We need the spine of a robotic forearm, held level by its rear end. Measure back from the closed end of the wrist housing's slot, across from the centreline and down from the plane under the servo lugs.

- Wrist housing: a slot 36.06 mm wide with ledges 8 mm down; M3 side screws at 4.7 and 16.2, 4 down. A servo lead loops up between them from below.
- Six servos in pairs at 44.45, 86.45 and 128.45, 7 mm either side. Cases of 27 x 13.5 hang through; lugs take M2 screws on 32 x 8.4. Leads leave low on the shaft end, forward on the right side, looking forward, and rearward on the left.
- Upright walls, screwed from below with 2.2 mm tapping screws at 23.45, 65.45 and 107.45, 7.8 either side.
- Side covers: M2.5 screws 9 mm before and behind the first two pairs' centres, 4 down.
- End bracket: a pocket 32 wide, from 156.2 to its floor at 162.2; two M3 screws along the arm, 12.2 either side, 4 down. Between them is a port for leads, 15 wide and 10 high, its middle also 4 down.

Bending reaches 1.5 N m at the rear. Five a year.

The cases of a pair stand only 0.5 mm apart, which leaves no room for a web between them. Each pair therefore shares one window of 27.5 x 28 mm, and the frame becomes a ladder: 36 wide, 8 thick, with 4 mm rails.

Beside the rear window the two rails have a section modulus of 8 x 8² / 6 = 85 mm³, so 1.5 N m gives 18 MPa. Strength would allow plastic, but its stiffness is about a thirtieth of aluminium's and the hand would droop visibly. I take 6061-T6, milled from flat bar, with 2.2 mm inner corners.

The bars between the windows, 14.5 mm long, and the shorter ones at both ends take the lug threads and the walls' screws. A notch in the window's edge, between two lug screws, passes each lead. The front is open between the rails for the wrist's lead. At the rear, two tongues, 31.9 mm over both, enter the bracket's pocket and take its screws in their ends.

CAD program (FreeCAD, mm):

```python
"""Frame.

x runs rearward, y to the right (looking forward) and z up. The closed end of the wrist housing's slot is at x = 45.3, the plane under the servo lugs at z = 16.
"""

import FreeCAD as App
import Part
from FreeCAD import Vector

SIDES = (1, -1)
LEAD_CHAMFER = 0.3  # round the top of each servo window
FAR = 30  # reach of a cut that runs out of the piece
SERVO_L = 27
SERVO_W = 13.5
SERVO_MID = 6.9  # shaft to the middle of the case
SERVO_PLAY = 0.25
LUG_Z = 16
LUG_PITCH = 32
LUG_ACROSS = 8.4
LUG_HOLES = [(SERVO_MID + end * LUG_PITCH / 2, s * LUG_ACROSS / 2) for end in SIDES for s in SIDES]
LEAD_NOTCH_W = 4.4
LEAD_NOTCH = 1.7
PITCH, BULKHEAD_X, BULKHEAD_T = 42, 66, 5.5
BULKHEADS = [BULKHEAD_X + PITCH * k for k in range(3)]
BAYS = [x + (PITCH + BULKHEAD_T) / 2 for x in BULKHEADS]
SERVO_Y = 7
FRAME_W, FRAME_T, FRAME_X, FRAME_EDGE = 36, 8, 45.3, 0.6
FRAME_Z = LUG_Z - FRAME_T
FRAME_MID = LUG_Z - FRAME_T / 2
WINDOW_L, WINDOW_W, WINDOW_R = SERVO_L + 2 * SERVO_PLAY, 2 * (SERVO_Y + SERVO_PLAY) + SERVO_W, 2.2
NOTCH_CUT_W = LEAD_NOTCH_W + 1.8  # as milled, with its round corners
OPEN_BAY_END = 65
TAIL_X, TAIL_W = 194, 17  # the opening for the leads
BULKHEAD_SCREW_Y = 7.8
CHEEK_SCREW_X = 9
BRACKET_X = 201.5
BRACKET_L = 10.5
BRACKET_WALL = 4.5
BRACKET_FLOOR = BRACKET_X + BRACKET_L - BRACKET_WALL
POCKET = 32
TAIL_SCREW_Y, TAIL_THREAD, TAIL_DRILL, LUG_THREAD = 12.2, 9, 10.5, 5.5
TENON_X, TENON_W = BRACKET_X - WINDOW_R, POCKET - 0.1
HOUSING_SCREWS = (50, 61.5)


def rounded_block(x, y, length, width):
    """A block as thick as the frame with round upright edges, from the middle of its low x side."""
    box = Part.makeBox(length, width, FRAME_T, Vector(x, y - width / 2, FRAME_Z))
    return box.makeFillet(WINDOW_R, [e for e in box.Edges if e.BoundBox.ZLength > FRAME_T / 2])


def bore(start, end, d, before=0, past=0):
    """A round hole from one point to another."""
    start, run = Vector(*start), Vector(*end) - Vector(*start)
    length = run.Length
    run.normalize()
    return Part.makeCylinder(d / 2, length + before + past, start - run * before, run)


LUG_SCREWS = [(x + along - SERVO_MID, s * SERVO_Y + across) for x in BAYS for s in SIDES for along, across in LUG_HOLES]
LEAD_NOTCHES = [(x - s * (WINDOW_L / 2 + LEAD_NOTCH - NOTCH_CUT_W / 2), s * SERVO_Y) for x in BAYS for s in SIDES]
BULKHEAD_SCREWS = [(x + BULKHEAD_T / 2, s * BULKHEAD_SCREW_Y) for x in BULKHEADS for s in SIDES]
CHEEK_SCREWS = [x + end * CHEEK_SCREW_X for x in BAYS[:2] for end in SIDES]
SIDE_THREADS = [*((x, 3) for x in HOUSING_SCREWS), *((x, 2.5) for x in CHEEK_SCREWS)]

rail = FRAME_W / 2
piece = Part.makeBox(BRACKET_FLOOR - FRAME_X, FRAME_W, FRAME_T, Vector(FRAME_X, -rail, FRAME_Z))
top_edges = [e for e in piece.Edges if e.CenterOfMass.z > LUG_Z - 0.01 and abs(e.CenterOfMass.y) > rail - 0.01]
piece = piece.makeChamfer(FRAME_EDGE, top_edges)
# round noses lead it into the wrist housing
piece = piece.common(rounded_block(FRAME_X, 0, 2 * BRACKET_FLOOR, FRAME_W))

cuts = [rounded_block(x - WINDOW_L / 2, 0, WINDOW_L, WINDOW_W) for x in BAYS]
cuts.append(rounded_block(OPEN_BAY_END - FAR, 0, FAR, WINDOW_W))
cuts.append(rounded_block(TAIL_X, 0, FAR, TAIL_W))
cuts += [rounded_block(TENON_X, s * (TENON_W + FAR) / 2, FAR, FAR) for s in SIDES]
cuts += [Part.makeCylinder(0.8, FRAME_T, Vector(x, y, FRAME_Z)) for x, y in LUG_SCREWS]
cuts += [Part.makeCylinder(1.25, FRAME_T, Vector(x, y, FRAME_Z)) for x, y in BULKHEAD_SCREWS]
piece = piece.cut(cuts).removeSplitter()

windows = [
    e
    for e in piece.Edges
    if e.BoundBox.ZLength < 0.01
    and e.CenterOfMass.z > LUG_Z - 0.01
    and abs(e.CenterOfMass.y) < WINDOW_W / 2 + 0.01
    and any(abs(e.CenterOfMass.x - x) < WINDOW_L / 2 + 0.01 for x in BAYS)
]
piece = piece.makeChamfer(LEAD_CHAMFER, windows)
piece = piece.cut([rounded_block(x - NOTCH_CUT_W / 2, y, NOTCH_CUT_W, NOTCH_CUT_W) for x, y in LEAD_NOTCHES])

bores = [bore((x, y, LUG_Z), (x, y, LUG_Z - LUG_THREAD), 2) for x, y in LUG_SCREWS]
for s in SIDES:
    for x, d in SIDE_THREADS:
        bores.append(bore((x, s * rail, FRAME_MID), (x, s * WINDOW_W / 2, FRAME_MID), d, 1, 1))
    for depth, d in ((TAIL_THREAD, 3), (TAIL_DRILL, 2.5)):
        y = s * TAIL_SCREW_Y
        bores.append(bore((BRACKET_FLOOR, y, FRAME_MID), (BRACKET_FLOOR - depth, y, FRAME_MID), d))

result = piece.cut(bores).removeSplitter()
Part.show(result)
```
